- Clamps a gripper arm endwise on a gearbox shaft.
- Datum: the arm's flat outer face, 58 mm wide here.
- The arm's bore is splined, 26 mm inside and 32 mm across. Behind the arm the shaft has a 38 mm shoulder.
- The shaft ends in a plain 25 mm journal that stands 12 mm out of the arm, with an M8 thread 18 mm deep.
- The load on the arm tries to tip it off the shoulder with 88 Nm.
- The arm swings back and forth all day, so the clamping must not work loose.
- Visible on the front of the gripper; coolant mist.
- Make eight a year.

To stop the arm tipping right over the edge of a 38 mm shoulder takes 88 / 0.019 = 4.6 kN. But the clamping works loose if one side of the shoulder opens at each swing. On a ring from 26 to 38 mm the lever for that is only (38² + 26²) / (8 x 38) = 7.0 mm, so keeping it shut takes 88 / 0.0070 = 12.6 kN. One M8 screw of class 10.9 can give 20 kN, so the cap is a turned piece of 6061 with a single central screw.

Its 62 mm face stands 2 mm over the arm's edge on each side, so it bears on 58 mm. A 33 mm recess, 7 mm deep, keeps it clear of the spline's mouth. Behind that, a 25 mm bore centres the cap on the journal. The bore ends 14 mm in, 2 mm beyond the shaft, so the screw always clamps the arm and never the shaft's end.

The screw's head sits 51.6 mm out, on a 1.6 mm washer. That leaves 39.6 mm of free shank, nearly five diameters, whose stretch keeps the clamping force as the faces settle. An M8x50 screw then reaches 10.4 mm into the shaft's thread. A 40 mm neck surrounds the head, which lies in a 17 mm bore. Aluminium limits the pressure under that head: at 12 kN, a 13 mm head on a hole chamfered to 10 mm already presses with 220 MPa. So a bare head would fall 0.6 kN short of keeping the shoulder shut, with nothing left for settling. That is why the bore is wide enough for a hardened 16 mm washer. I would tighten to about 20 kN, which presses with 160 MPa and leaves 7.4 kN for settling, and set the screw with medium threadlocker.

CAD program (build123d, mm):

```python
"""Hub cap."""

from functools import cache
from build123d import *

LEAD_IN = 0.5
CLEAR = {5: 5.5, 6: 6.6, 8: 9, 10: 11, 12: 13.5, 16: 17.5, 20: 22}
WASHER_SINK = 17  # takes a hardened 16 mm washer under the M8 head
HUB_CAP = (0, (62, 50), (40, 68))
HUB_CAP_BORE = (0, (33, 7), (25, 14), (CLEAR[8], 50), (WASHER_SINK, 68))


def outline(points, radius=0):
    with BuildSketch() as shape:
        Polygon(*points, align=None)
        if radius:
            fillet(shape.vertices(), radius)
    return shape.sketch


def contour(outside, bore=None, lead_in=LEAD_IN):
    """Half section (radius, z) of a turned form, every outside corner chamfered."""

    def walk(form):
        starts = [form[0], *(run[1] for run in form[1:])]
        spots = [spot for start, (d, end, *cone) in zip(starts, form[1:]) for spot in ((d / 2, start), ((cone or [d])[0] / 2, end))]
        return [Vector(spot) for spot in dict.fromkeys(spots)]

    corners = walk(outside) + walk(bore or (outside[0], (0, outside[-1][1])))[::-1]
    points = []
    for before, here, after in zip(corners[-1:] + corners, corners, corners[1:] + corners[:1]):
        come, go = here - before, after - here
        size = min(lead_in, come.length / 3, go.length / 3)
        if size and here.X > 0 and come.cross(go).Z > 0:
            points += [here - come.normalized() * size, here + go.normalized() * size]
        else:
            points.append(here)
    return [(p.X, p.Y) for p in points]


def turn(outside, bore=None, lead_in=LEAD_IN, at=Pos(), mode=Mode.ADD):
    revolve(at * (Plane.XZ * outline(contour(outside, bore, lead_in))), Axis.Z.located(at), mode=mode)


@cache
def make_hub_cap():
    with BuildPart() as part:
        turn(HUB_CAP, HUB_CAP_BORE)
    return part.part


result = make_hub_cap()
```
